A motor spindle, 125 mm in diameter and about 25 kg, must hang upright in front of a milling machine's ram. The ram ends in a round flange about 199 mm across, with a centring recess 80 mm wide and 8 mm deep, and two M12 studs 85 mm to the left and right of its centre, which stand out 62 mm. The spindle's axis lies 85 mm ahead of the flange, and its plain cylinder runs from 55 mm below the flange's centre to 187 mm above.

A separate front half closes round the spindle with four M8 screws, 70 mm to either side and 29 mm below and 43 mm above the centre. Cutting pushes with up to 720 N, about 200 mm below the centre. The head must be adjustable for squareness to the table, left to right. Output is 25 machines a year.

The half bore must stand parallel to the flange face, so I mill both in one block of 6061-T6. Aluminium keeps weight off the end of the ram, and the loads allow it.

The block is 100 mm high and grips the spindle's plain cylinder. At least 22 mm of metal remains behind the half bore. It stops 1 mm short of the spindle's axis, so a gap stays open for clamping. Lugs reach out to the studs, and 28 mm pockets make room for their nuts.

Cutting and spindle weight tilt the joint with 144 + 21 = 165 N m. Two studs at 20 kN each, acting 43 mm from the lower edge, resist 1,700 N m. A 79.96 mm spigot centres the block, and 13.5 mm holes on the 12 mm studs let it turn by about half a degree either way for squaring. Each lug also has two M6 threads in its end.

CAD program (CadQuery, mm):

```python
"""Spindle saddle. x points right, y back and z up; the centre of the ram's flange lies at (0, -80, 1460)."""

import cadquery as cq

PITCH = {3: 0.5, 4: 0.7, 5: 0.8, 6: 1, 8: 1.25, 10: 1.5, 12: 1.75, 16: 2}
CLEAR = {3: 3.4, 4: 4.5, 5: 5.5, 6: 6.6, 8: 9, 10: 11, 12: 13.5, 16: 17.5}


def grid(us, vs):
    return [(u, v) for u in us for v in vs]


RAM_FLANGE_Y = -80
HEAD_Z = 1460
HEAD_R = 100
SPINDLE_Y = -165
SPINDLE_D = 125
CLAMP_Z = (1417, 1517)
CLAMP_HALF = 79
CLAMP_GAP = 2
LUG_Y = -125
LUG_Z = (1424, 1497)
CLAMP_SCREWS, HEAD_STUDS = grid((-70, 70), (1431, 1503)), grid((-85, 85), (HEAD_Z,))
LUG_SCREWS = grid((-103,), (1441, 1479))


def tapped(points, depth, d):
    """Blind threads, drilled two pitches deeper."""
    return points.cboreHole(round(d - PITCH[d] + 0.01, 1), d, depth, depth + 2 * PITCH[d])


split = SPINDLE_Y + CLAMP_GAP / 2
clamp = cq.Workplane("XY", origin=(0, split, CLAMP_Z[0])).box(
    2 * CLAMP_HALF, RAM_FLANGE_Y - split, CLAMP_Z[1] - CLAMP_Z[0], centered=(True, False, False)
)
lugs = cq.Workplane("XY", origin=(0, LUG_Y, LUG_Z[0])).box(
    2 * HEAD_R, RAM_FLANGE_Y - LUG_Y, LUG_Z[1] - LUG_Z[0], centered=(True, False, False)
)
pilot = cq.Workplane("XZ", origin=(0, RAM_FLANGE_Y, HEAD_Z)).circle(79.96 / 2).extrude(-5)  # pilot in the ram
bore = (
    cq.Workplane("XY", origin=(0, SPINDLE_Y, CLAMP_Z[0]))
    .circle(SPINDLE_D / 2)
    .extrude(CLAMP_Z[1] - CLAMP_Z[0])
)
saddle = clamp.union(lugs).union(pilot).cut(bore)

front = cq.Workplane("XZ", origin=(0, split, 0))
saddle = (
    saddle.copyWorkplane(front)
    .pushPoints(HEAD_STUDS)
    .cboreHole(CLEAR[12], 28, LUG_Y - split, RAM_FLANGE_Y - split)
)
saddle = tapped(saddle.copyWorkplane(front).pushPoints(CLAMP_SCREWS), 20, 8)
for side in (1, -1):
    end = cq.Workplane(cq.Plane(origin=(side * HEAD_R, 0, 0), xDir=(0, side, 0), normal=(side, 0, 0)))
    saddle = tapped(saddle.copyWorkplane(end).pushPoints([(side * y, z) for y, z in LUG_SCREWS]), 11, 6)

result = saddle
```
